This part carries a worm on a servo horn in a robot's gripper. All heights are from the horn's face.

The horn is 28 mm across with a central boss 10 mm in diameter and 2 mm high, and eight M2.5 threads on a 22 mm circle; cap heads are 4.5 mm. The worm has a 6.975 mm shank, a 2.5 mm cross pin at height 13.7, and an 8.3 mm shoulder 2.8 mm above the pin. Two wheels of 25 mm tip diameter turn beside the worm, their axes at height 30.5.

Torque reaches 2.5 N m, and the worm pushes toward the horn with up to 2.2 kN. The pin should carry torque only. Dry hall; we need 4 a year.

Thrust decides the height. A hub that ended under the worm's shoulder, at 13.7 + 2.8 = 16.5 mm, would hand all 2.2 kN on to the horn, and the servo's own bearing is rated for far less. So the hub ends at 16.3 mm, 0.2 mm short of the shoulder. That leaves 1.7 mm to the wheel tips.

The pin stands in a slot 2.6 mm wide, with 0.2 mm under it, so that it slides and only torque passes. The slot is open at the top: the hub is screwed to the horn first, and the worm goes in with its pin after the bearing is in place. The worm's designer is asked for a solid 2.5 x 14 mm pin, pressed into the worm only.

The pin meets the slot's flat side along a line. 2.5 N m puts about 240 N on each wall, which makes roughly 1000 MPa at the middle of that line (Hertz). 6061 begins to yield there at about 490 MPa and 7075-T6 at about 900, so the hub is 7075-T6, and the pin beds in slightly. It does so at its ends first: the slot's 0.1 mm of play lets the pin turn by 0.4°, and until it has bedded in, the pressure there is higher still.

The designers of worm and frame are asked for thrust bearings in the gripper's frame, one toward the horn and one away from it, as the thrust turns round when the jaws open. Each must be rated above 2.2 kN, and together they must hold the worm's height to 0.1 mm. Only 4 mm lie between the hub and the worm's thread, too little for a bearing and its wall. So the one toward the horn goes round the boss: a needle thrust bearing of 15 x 28 mm, 4 mm high with its washers, under a collar on the worm, and on a plate that clears the screw heads at 5.5 mm. The frame's yoke, 17 mm up behind the worm, must be cut back to clear the collar. The other bearing goes on the worm's free end. Until both are in, the gripper must not run: the worm would press on the servo as the jaws close, and lift out of the slot as they open.

The boss is 15 mm across, which leaves 1.25 mm to the screw heads. It is turned to h8, so that the needle bearing passes over it. Its 4 mm wall takes the pin at under 30 MPa, averaged over the pin's width and its length in the wall. A 3 mm flange uses all eight horn threads, and a recess of 10.05 x 2.2 mm centres on the horn. Turning does the recess, reamed bore and end; the slot is milled from the end.

The model, in OpenSCAD:

```openscad
// Tall worm hub.

$fn = 96;
eps = 0.01;

CLEAR = 2.9;  // M2.5
LEAD_IN = 0.3;
// the cross pin's slot, and the room under pin and shoulder that keeps the worm's thrust off the horn
SLOT_W = 2.6;
FLOAT = 0.2;
SHANK_D = 7;
SHANK_END = 2.8;
PIN_D = 2.5;
HUB_D = 15;
FLANGE_T = 3;
PIN_Z = 34.8;  // from the cross pin up to the middle of the robot's unit; LOWER_HORN is the horn's face, measured from that middle
HORN_D = 28;
HORN_PCD = 22;
HORN_BOSS = 10;
HORN_BOSS_H = 2;
LOWER_HORN = -48.5;

TALL_PIN = -LOWER_HORN - PIN_Z;
HORN_TAPS = 8;

pin = TALL_PIN;
end = pin + SHANK_END - FLOAT;

// A flange for the horn, and a boss.
function hub_profile(d, end) =
    let (r = HORN_D / 2)
    [
        [r, 0], [r, FLANGE_T - 0.3], [r - 0.3, FLANGE_T],
        [d / 2, FLANGE_T], [d / 2, end - 0.3], [d / 2 - 0.3, end]
    ];

module hub() {
    r = SHANK_D / 2;
    slot_h = end - pin + PIN_D / 2 + FLOAT;

    difference() {
        rotate_extrude()
            polygon(concat(
                [[r, 0]],
                hub_profile(HUB_D, end),
                [[r + LEAD_IN, end], [r, end - LEAD_IN]]
            ));

        // horn recess
        translate([0, 0, -eps])
            cylinder(d = HORN_BOSS + 0.05, h = HORN_BOSS_H + 0.2 + eps);

        // horn screws
        for (k = [0 : HORN_TAPS - 1])
            rotate([0, 0, 45 + k * 360 / HORN_TAPS])
                translate([HORN_PCD / 2, 0, -eps])
                    cylinder(d = CLEAR, h = FLANGE_T + 2 * eps);

        // open at the top, so that the worm goes in with its pin
        translate([-HUB_D, -SLOT_W / 2, end - slot_h])
            cube([2 * HUB_D, SLOT_W, slot_h + eps]);
    }
}

hub();
```
